- What it does: covers the lower flanks and tail of a cleaning robot, above side doors, wheels and squeegee.
- Datum: floor under the drive axle; x left, y rearward, z up, mm.
- Floor plate underside at z 255, M5 threads at x ±205, y 232.
- Door posts: M4 threads in their outer edges at y −368 and −105, z 179, x ±281.5; these edges lean inward 2.5°.
- Doors: top at z 167, from y −379 to −56.
- Bumper: ends at y −380, top z 202. Body covers start at z 203.
- Tyres: x 195 to 245, top at z 200.
- Squeegee tips swing out sideways below, up to z 117.
- A sensing edge 24 high × 11 thick is bonded round the tail, centred at z 168; its lead enters at x 150.
- Dock face at y 330.
- Bumps and dirty water. Yearly need: 1,500.

Everything that moves lies below or inside this part, so it becomes a U-shaped band, open above and below. Its lower edge runs at z 168, just over the doors. Behind them it drops to 132 and rises to about 146 at the tail, which leaves at least 15 mm over the squeegee's tips.

PC-ABS takes bumps better than plain ABS. It is injection moulded with a 4 mm wall. The sides lean 2.5°, which matches the door posts and serves as draft for a mould that opens upright.

Two hollow posts rise to the floor plate and are screwed from below; webs 22 mm wide tie them to the rim. Their M5 holes are 7.2 × 5.7 slots, long across the robot, because a wide moulding's width varies. Four screws hold the flanks to the door posts. Their holes, and a 6 mm one for the lead, point across the pull and are drilled in a jig.

The model, in CadQuery:

```python
"""Skirt."""

import math
import cadquery as cq

WALL = 4
SEAM = 1
DRAFT = 1
SHRINK_PLAY = 1.5  # the slots in both posts are so much longer than wide, as a wide moulding's width varies
SEAM_HOLE = 4.5

BASE_HALF, BASE_FRONT, BASE_REAR, BASE_Z, BASE_SEAM_Y = 292, -544, 312, 34, -380
BASE_CROWN, BASE_CORNER = 19, 105
SKIRT_TOP = 202
EDGE_H = 24
FLOOR_Z = 255
LEAD_HOLE = 6
SKIRT_LEAN, ARCH_Z = 2.5, 132
DOOR_TOP = 168
DOOR_REAR = -56
DOOR_POSTS = (-368, -105)
SKIRT_SCREW_Z = 179
SKIRT_SCREWS = [(y, SKIRT_SCREW_Z) for y in DOOR_POSTS]
REAR_EDGE_Z, REAR_LEAD_X = 156, 150
SKIRT_POSTS = [(s * 205, 232) for s in (-1, 1)]


def base_plan(inset, z=0):
    half, front, rear = BASE_HALF - inset, BASE_FRONT + inset, BASE_REAR - inset
    crown_rise = BASE_CROWN * (half / BASE_HALF) ** 2
    outline = (
        cq.Workplane("XY")
        .moveTo(-half, front + crown_rise)
        .threePointArc((0, front), (half, front + crown_rise))
        .lineTo(half, rear)
        .lineTo(-half, rear)
        .close()
    )
    plan = cq.Face.makeFromWires(outline.val())
    return plan.fillet2D(BASE_CORNER - inset, plan.Vertices()).moved(cq.Location(cq.Vector(0, 0, z)))


def base_band(inset, z0, z1, taper):
    low = base_plan(inset, z0)
    high = base_plan(inset + (z1 - z0) * math.tan(math.radians(taper)), z1)
    return cq.Workplane(obj=cq.Solid.makeLoft([low.outerWire(), high.outerWire()], True))


def post(x, y, inside):
    """A hollow post from the ledge up to the floor plate, screwed from below: its outside, or its hollow."""
    top = cq.Vector(x, y, FLOOR_Z - WALL * inside)
    return cq.Solid.makeCone((17 - 6 * inside) / 2, (19 - 6 * inside) / 2, 59, top, cq.Vector(0, 0, -1))


def post_slots():
    """The holes for the posts' M5 screws: slots across the robot, which take up the scatter of the moulding's width."""
    slots = cq.Sketch().push(SKIRT_POSTS).rect(5.7 + SHRINK_PLAY, 5.7).reset().vertices().fillet(2.5)
    return cq.Workplane("XY", origin=(0, 0, FLOOR_Z - 6)).placeSketch(slots).extrude(8, taper=DRAFT)


def skirt_body(wall):
    body = base_band(wall, BASE_Z - wall, SKIRT_TOP - wall, SKIRT_LEAN).faces(">Z").edges().fillet(11 - wall)
    for x, y in SKIRT_POSTS:
        body = body.union(cq.Workplane(obj=post(x, y, bool(wall))))
    return body


def skirt_opening():
    ledges = (
        cq.Workplane("XY", origin=(0, 0, 190))
        .pushPoints(SKIRT_POSTS)
        .circle(11)
        .extrude(20)
        .union(
            cq.Workplane("XY", origin=(0, 0, 190))
            .pushPoints([(x + math.copysign(40, x), y) for x, y in SKIRT_POSTS])
            .rect(80, 22)
            .extrude(20)
        )
    )
    return cq.Workplane(obj=cq.Solid.extrudeLinear(base_plan(24, 190), cq.Vector(0, 0, 20))).cut(ledges)


def flank(side):
    """The plane of the skirt's leaning side; its sketch axes are y and the height."""
    lean = math.radians(SKIRT_LEAN)
    up = cq.Vector(-side * math.sin(lean), 0, math.cos(lean))
    out = cq.Vector(side * math.cos(lean), 0, math.sin(lean))
    return cq.Plane(cq.Vector(side * BASE_HALF, 0, BASE_Z) - up * BASE_Z, cq.Vector(0, 1, 0), out * side)


front = cq.Workplane("XY").box(800, BASE_SEAM_Y + SEAM / 2 + 600, 1200, centered=(True, False, False)).translate((0, -600, 0))

# over the doors and the wheels; the squeegee swings out under it
arch = (
    cq.Workplane("YZ")
    .polyline([(-600, 20), (400, 20), (400, 150), (DOOR_REAR + 3, ARCH_Z), (DOOR_REAR + SEAM, DOOR_TOP), (-600, DOOR_TOP)])
    .close()
    .extrude(400, both=True)
)

skirt = (
    skirt_body(0)
    .cut(front)
    .cut(arch)
    .cut(skirt_opening())
    .cut(post_slots())
    .cut(skirt_body(WALL))
)

lead_hole = (
    cq.Workplane("XZ", origin=(REAR_LEAD_X, BASE_REAR, REAR_EDGE_Z + EDGE_H / 2))
    .circle(LEAD_HOLE / 2)
    .extrude(16)
)
skirt = skirt.cut(lead_hole)

for s in (-1, 1):
    skirt = skirt.cut(
        cq.Workplane(flank(s)).pushPoints(SKIRT_SCREWS).circle(SEAM_HOLE / 2).extrude(WALL + 2, both=True)
    )

result = skirt
```
